A port's key turns this part a quarter turn clockwise, with up to 1.7 N m, to unlatch a wafer pod's door. Datum: key axis and door face, seen from the port when latched; d inward, mm.

- Key socket: 20 round, d 3.3 to 13.9; wings 4.1 wide, 23 across, 45° up right, d 10.1 to 13.9.
- Casing: floor d 21, 20 journal from d 14. Stops 20 left (at 33 to 40 up) and 8 up (at 37 to 42 right).
- Cover: inner face d 3.
- Two bars, above and below: 5 mm pins to d 12, 24 out latched, 17 open. Undersides d 8.5; ends come within 13. Each presses inward with 55 x 11.5 / 8 = 79 N.
- Detent leaf: 14.7 left, behind d 12.4, nose in to 11.2.

Its position must show against black. No grease; 70 °C washing. 40,000 a year.

One turning disc has to pull two bars in, push them out again and stay put under load. Natural PEEK slides without grease, stands the wash, and its tan colour shows against black. Moulding gives the curved slots at no extra cost.

The disc is 68 mm across and 3 mm thick, between the bars and the detent leaf. Its two slots, half a turn apart, run from radius 24 to 17 mm, which gives the 7 mm stroke. They are closed on both sides, so they drive both ways without a return spring. The first 15° keeps one radius: a bar's 79 N then points at the centre and cannot turn the cam. On the slot's wall that is 79 / (5 x 3) = 5 MPa.

The hub runs from cover to floor with 0.2 mm play at each end, so the cam cannot tip far. Keyways take the socket's wings. Two notches in the hub, a quarter turn apart, catch the leaf at shut and open, and a lug meets the stops.

The part in OpenSCAD (millimetres):

```openscad
// Cam, latched. The origin is the key axis at the door's face; z runs out toward the port, so z = -d.

$fn = 96;

WALL = 3;
DRAFT = 1;
LONG_DRAFT = 0.6;
PLAY = 0.2;
FLOOR_Z = -21;
CAM_D = 68;
CAM_Z = -12;
HUB_D = 28;
HUB_Z = -WALL - PLAY;
BORE_D = 20;
LUG_X = [8, 20];
LUG_REACH = 40;
THROW = 24;
STROKE = 7;
DWELL = 15;
FOLLOWER_D = 5;
DETENT_R = 11.4;
DETENT_FLANK = 38;

hub_back = FLOOR_Z + PLAY;
eps = 0.01;

// Points along an arc, without its last point.
function arc(centre, r, from, to) =
    let (n = ceil(abs(to - from) * $fn / 360))
    [for (i = [0 : n - 1])
        let (a = from + (to - from) * i / n)
        centre + r * [cos(a), sin(a)]];

// A round boss or core pin, d across at its foot.
module post(d, height, taper = DRAFT) {
    cylinder(h = height, d1 = d, d2 = d - 2 * height * tan(taper));
}

// A drafted block, width by length at its foot.
module block(width, length, height, taper = DRAFT) {
    inset = 2 * height * tan(taper);
    linear_extrude(height, scale = [1 - inset / width, 1 - inset / length])
        square([width, length], center = true);
}

// A dwell that holds the latch shut, then an arc that runs inward.
module track() {
    w = (FOLLOWER_D + PLAY) / 2;
    turn = 90 + DWELL;
    u = [cos(turn), sin(turn)];
    end = [STROKE - THROW, 0];
    // the inward arc is tangent to the dwell, so its centre lies on the radius u
    s = (THROW * THROW - end * end) / (2 * (THROW - u * end));
    centre = s * u;
    r = THROW - s;
    stop = atan2(end.y - centre.y, end.x - centre.x) + 360;

    polygon(concat(
        arc([0, 0], THROW + w, 90, turn),
        arc(centre, r + w, turn, stop),
        arc(end, w, stop, stop + 180),
        arc(centre, r - w, stop, turn),
        arc([0, 0], THROW - w, turn, 90),
        arc([0, THROW], w, 270, 450)
    ));
}

module plate() {
    linear_extrude(WALL)
        difference() {
            union() {
                circle(d = CAM_D, $fn = 192);
                // the lug meets a stop at shut and at open
                translate([-LUG_X[1], LUG_REACH - 20])
                    offset(r = 1) offset(delta = -1)
                        square([LUG_X[1] - LUG_X[0], 20]);
            }
            for (a = [0, 180]) rotate(a) track();
        }
}

// A V notch that opens outward, drafted evenly on its three sides.
module detent(height) {
    depth = 3;
    tip = -0.1;
    half = depth / tan(DETENT_FLANK);
    inradius = half * (depth - tip) / (half + norm([depth - tip, half]));
    translate([depth - inradius, 0, 0])
        linear_extrude(height, scale = 1 - height * tan(LONG_DRAFT) / inradius)
            translate([inradius - depth, 0])
                polygon([[tip, 0], [depth, -half], [depth, half]]);
}

module hub() {
    difference() {
        translate([0, 0, CAM_Z])
            rotate([180, 0, 0])
                post(HUB_D + 0.1, CAM_Z - hub_back, LONG_DRAFT);
        // detent notches for shut and open
        for (a = [180, 270])
            rotate(a)
                translate([DETENT_R, 0, hub_back - eps])
                    detent(CAM_Z - hub_back + 2 * eps);
    }
}

module cam() {
    difference() {
        union() {
            translate([0, 0, CAM_Z]) {
                plate();
                post(BORE_D + 4.5, HUB_Z - CAM_Z);
            }
            hub();
        }
        translate([0, 0, hub_back - eps]) {
            post(BORE_D + 0.3, HUB_Z - hub_back + 2 * eps, LONG_DRAFT);
            // keyways
            rotate(45)
                block(BORE_D + 3.6, 4.5, CAM_Z + 2 - hub_back + eps, LONG_DRAFT);
        }
    }
}

cam();
```
